A pipette's knob should turn the volume shaft only when it is pulled up. Design the driven half of that clutch, fixed on the shaft's post.

Take the post's top as zero. The post is 5.6 mm in diameter with two flats 4 mm apart, which reach 1.6 mm down. A 2.2 mm screw with a 4.2 mm head comes in from above; the underside of its head must lie at +0.8 mm. The knob has a pocket with ten tapered spaces, 1.6 mm deep: 24° wide at 4.45 mm radius, 10° wide at 5.35 mm. Over the top 0.4 mm they flare to 32° and 28° at the mouth. Knob up, the pocket's floor stands at −1.6 mm; knob down, at −3.6 mm, where it must turn freely. Above the pocket's mouth there is room to 6.4 mm radius, inside the skirt of the knob's cap.

The thumb pushes down on the screw with up to 40 N. Turning takes 25 N·mm. Quantity 20,000 a year; the user lifts the knob at any angle.

The wheel must find its pocket at any angle, carry 25 N·mm and stand 40 N through the screw. I mould it in PA6-GF30, which is stiff enough for small teeth and for the screw's clamping.

It has ten teeth from 4.2 to 5.1 mm radius, with the pocket's taper but 0.25 mm smaller in radius. At about 4.6 mm radius the turning force is 25 / 4.6 = 5.4 N, little for even one tooth. Over the lowest 0.4 mm the teeth narrow to less than half their width, so that a knob lifted between two positions needs at most a small turn to slide into mesh.

The wheel is 2.4 mm high. A recess 1.6 mm deep, with flats 4.06 mm apart, fits over the post and takes the torque, so the screw does not have to. The remaining 0.8 mm web puts the screw's head at the asked height. Under it, 40 N on about 9.3 mm² is 4.3 MPa.

With the knob down, the pocket's mouth lies 0.4 mm below the teeth.

CAD program (build123d, mm):

```python
"""Clutch wheel. Z = 0 is its underside, 1.6 mm below the post's top."""

from math import cos, radians, sin
from build123d import *

CLUTCH_H = 2.4
CLUTCH_FLATS = 4
FLATS_H = 1.6
POST_R = 2.8
LEAD_IN = 0.4
DIGITS = 10


def polar(r, angle):
    return r * cos(radians(angle)), r * sin(radians(angle))


def clutch_teeth(gap, *rows, mode=Mode.ADD):
    """Ten teeth through rows of height, half angle at the root and half angle at the tip."""
    sections = []
    for z, root, tip in rows:
        tooth = (4.2, -root), (5.1, -tip), (5.1, tip), (4.2, root)
        with BuildSketch(Plane.XY.offset(z)) as section:
            Polygon(*[polar(r + gap, 360 * i / DIGITS + angle) for i in range(DIGITS) for r, angle in tooth], align=None)
        sections.append(section.sketch)
    loft(sections, ruled=True, mode=mode)


with BuildPart() as wheel:  # its teeth are pointed below, and find the knob's pocket
    clutch_teeth(0, (0, 4, 2), (LEAD_IN, 12, 5), (CLUTCH_H, 12, 5))
    with BuildSketch():
        Circle(POST_R + 0.03)
        Rectangle(6, CLUTCH_FLATS + 0.06, mode=Mode.INTERSECT)
    extrude(amount=FLATS_H, mode=Mode.SUBTRACT)
    Hole(1.2)

result = wheel.part
```
